Needed 1,500 times a year, this nut holds a valve's handwheel down on its drive nut. The drive nut ends in an M36 x 1.5 thread that is usable from 1.5 to 8.4 mm above the wheel's hub; the hub's top face is 56 mm across. A key takes the turning load, so the nut only resists people lifting the wheel. It must not work loose as the wheel is turned back and forth, and a brass M5 set screw, 5 mm long, is available to press on the thread. It has to come off with a spanner, and it stands outdoors above the wheel.

With so little load, a thin nut is enough. I slice it from C45 hexagon bar, so the spanner flats need no milling, then face, bore and thread it. Blackening gives only modest protection, so it needs a film of oil outdoors.

The hexagon is 46 mm across flats, which stays inside the 56 mm hub face and leaves 5 mm of wall between flat and thread. That is the length of the set screw, which therefore ends flush.

The nut is 11.5 mm thick. The M5 hole goes through the middle of one flat, 5.75 mm above the hub, so the screw lands on full thread. Both faces are chamfered at 30°, so either side can go down.

The model, in build123d:

```python
"""Wheel nut."""

from math import radians, sqrt, tan
from build123d import *

LOCK_THREAD, LOCK_FLATS, LOCK_H = 36, 46, 11.5  # wheel nut, M36 x 1.5
GRUB_D = 5
GRUB_L = 5
GRUB_PLACE = Pos(0, LOCK_THREAD / 2 + GRUB_L, LOCK_H / 2) * Rot(-90, 0, 0)


def turned(outline, plane=Plane.XZ):
    """The solid of an outline of (radius, place along the axis); the axis is the plane's y."""
    with BuildPart(mode=Mode.PRIVATE) as solid:
        with BuildSketch(plane):
            with BuildLine():
                Polyline(*outline, close=True)
            make_face()
        revolve(axis=Axis(plane.origin, plane.y_dir))
    return solid.part


def hexagon_nut(flats, height, thread):
    """A nut with both faces chamfered at 30 degrees."""
    corner = flats / sqrt(3)
    bevel = (corner - flats / 2) * tan(radians(30))
    with BuildPart() as nut:
        with BuildSketch():
            RegularPolygon(corner, 6)
        extrude(amount=height)
        add(turned([(thread / 2, 0), (flats / 2, 0), (corner, bevel), (corner, height - bevel), (flats / 2, height), (thread / 2, height)]), mode=Mode.INTERSECT)
    return nut.part


blank = hexagon_nut(LOCK_FLATS, LOCK_H, LOCK_THREAD)
with BuildPart() as nut:
    add(blank)
    with Locations(GRUB_PLACE):
        Hole(GRUB_D / 2, LOCK_FLATS / 2)

result = nut.part
```
